- Shaft for a pair of pulleys on a small toy tank. Four run in the hull; a fifth is driven by the motor. One design should serve all five: 15,000 a year.
- Pulleys: plastic, hub 6 mm long, bore 1.95 mm, one at each end. They must not slip or come off.
- Hull: two side panels with 2.3 mm holes, 75 mm over their outer faces. The pulleys sit outside them and need 0.5 to 1.5 mm of end play in all.
- Motor: its plastic output has a 1.95 mm bore, 36.8 mm long, centred between the pulleys. Torque is 0.04 N m at most.
- All pulleys on one side must line up.
- Band pull on a pulley: 3.4 N in the hull, 1.2 N at the motor.
- Children fit the pulleys with a bench vice. Indoors, touched by hand.

A 1.95 mm bore and a 2.3 mm running hole both point to a plain 2 mm rod: it presses into the plastic and turns freely in the panels. It needs no flats, grooves or clips.

The length does the measuring for the child. I add 75 mm of hull, 1 mm of end play and two 6 mm hubs, which makes 88 mm. When the vice jaws meet the rod's ends, both pulleys are flush and the play is right. With the same length at the motor, the pulleys line up there too.

At the motor the pulley overhangs by 22.6 mm, so the band bends the rod with 1.2 x 22.6 / 0.785 = 35 MPa, and the torque adds 25 MPa in shear. Drawn C45 wire takes that easily.

The wire is straightened and cut. Chamfers of 0.3 mm lead it into the bores, tumbling takes off the burrs, and nickel plating keeps rust away under damp fingers.

The part in build123d (millimetres):

```python
"""Axle. Plain drawn wire; the four axles and the drive shaft are this one part."""

from build123d import *

HUB_L = 6
SHAFT_D = 2
LEAD_IN = 0.3
END_FLOAT = 1  # left when both hubs are pressed flush with the ends of their axle
HULL_W = 75
SHAFT_L = HULL_W + END_FLOAT + 2 * HUB_L  # flush with both hubs, so that the press stops on it

with BuildPart() as rod:
    Cylinder(SHAFT_D / 2, SHAFT_L)
    chamfer(rod.edges().filter_by(GeomType.CIRCLE), LEAD_IN)

result = rod.part
```
